Under one corner of the platform's deck sit a wheel set's electronics and fixing screws, and the crew must get at them at sea. Design the deck cover for that corner.

From the platform's centre, the corner runs from x = -945 to -1,900 and from y = 728 to 1,650. The outer corner of the frame is rounded to 70 mm. Beams surround an open pocket 610 mm square, from x = -995 to -1,605 and from y = 795 to 1,405. Along the side, a steel rail lies from y = 1,590 to 1,650, as far as x = -1,580. Threads for M8 are at (-1,150, 1,612), (-1,500, 1,612), (-1,780, 1,455), (-1,150, 755) and (-1,780, 755). The deck beside it is 12 mm thick, stops 1 mm short of the corner and must continue flush. People and tools load it with 5 kN at one spot. A diagonal pair per platform makes ten a year.

This is a hatch as much as a deck, so it has few screws and something to lift it by. It is 12 mm S355, flush with the deck beside it, and laser-cut to 950 x 917 mm. It stays 5 mm inside the frame's edges, and its 65 mm corner follows the frame's 70 mm radius at that distance.

Over the pocket, 5 kN × 610 mm / 4 on a strip as wide as the span gives 52 MPa, with no stiffeners to foul the electronics.

Five countersunk M8 screws hold it flat. At 82 kg it is too heavy to prise up by hand, so two M12 threads take lifting eyes at (-1,420, 765) and (-1,420, 1,600). Both lie over steel, so the eyes' threads must be short. The top gets a non-slip coat.

The model, in OpenSCAD:

```openscad
// Corner deck plate B.

$fn = 192;

LENGTH = 3800;
WIDTH = 3300;
CORNER_R = 70;
PIVOT_X = 1300;
PIVOT_Y = 1100;
SEAT_HALF = 355;
INNER_Y = PIVOT_Y - SEAT_HALF;
OUTER_Y = PIVOT_Y + SEAT_HALF;
BAY_X = PIVOT_X - SEAT_HALF;
DECK_T = 12;
DECK_INSET = 5;
DECK_SEAM = 728;
RAIL_SCREW_IN = 38;
SIDE_RAIL_SCREWS = [-1500, -1150, -200, 200, 1150, 1500];
INNER_SCREWS = [-1780, -1150, -400, 400, 1150, 1780];
OUTER_SCREWS = [-1780, 1780];
INNER_SCREW_OUT = 10;
CORNER_LIFTS = [[1420, 765], [1420, 1600]];
DECK_SIDE_SCREWS = [
    for (x = SIDE_RAIL_SCREWS) [x, WIDTH / 2 - RAIL_SCREW_IN],
    for (x = OUTER_SCREWS) [x, OUTER_Y],
    for (x = INNER_SCREWS) [x, INNER_Y + INNER_SCREW_OUT]
];
CLEAR = 9;      // M8
SINK_D = 18.4;  // M8
eps = 0.01;

DECK_SIDE_W = WIDTH / 2 - DECK_INSET - DECK_SEAM;
DECK_CORNER_SCREWS = [for (p = DECK_SIDE_SCREWS) if (p[0] > BAY_X) p];

module holes(points, d, depth) {
    for (p = points)
        translate([p[0], p[1], -eps])
            cylinder(d = d, h = depth + 2 * eps);
}

// 90 degree countersinks, open at the top
module sunk_holes(points, top) {
    sink = (SINK_D - CLEAR) / 2;
    holes(points, CLEAR, top);
    for (p = points)
        translate([p[0], p[1], top - sink])
            cylinder(r1 = CLEAR / 2, r2 = SINK_D / 2 + eps, h = sink + eps);
}

module plan() {
    length = LENGTH / 2 - DECK_INSET - BAY_X;
    r = CORNER_R - DECK_INSET;
    translate([BAY_X, DECK_SEAM])
        hull() {
            square([length, DECK_SIDE_W - r]);
            square([length - r, DECK_SIDE_W]);
            translate([length - r, DECK_SIDE_W - r])
                circle(r);
        }
}

// The hatch over a wheel set's electronics and fixing screws
module corner_deck_plate_a() {
    difference() {
        linear_extrude(DECK_T)
            plan();
        holes(CORNER_LIFTS, 12, DECK_T);
        sunk_holes(DECK_CORNER_SCREWS, DECK_T);
    }
}

mirror([1, 0, 0])
    corner_deck_plate_a();
```
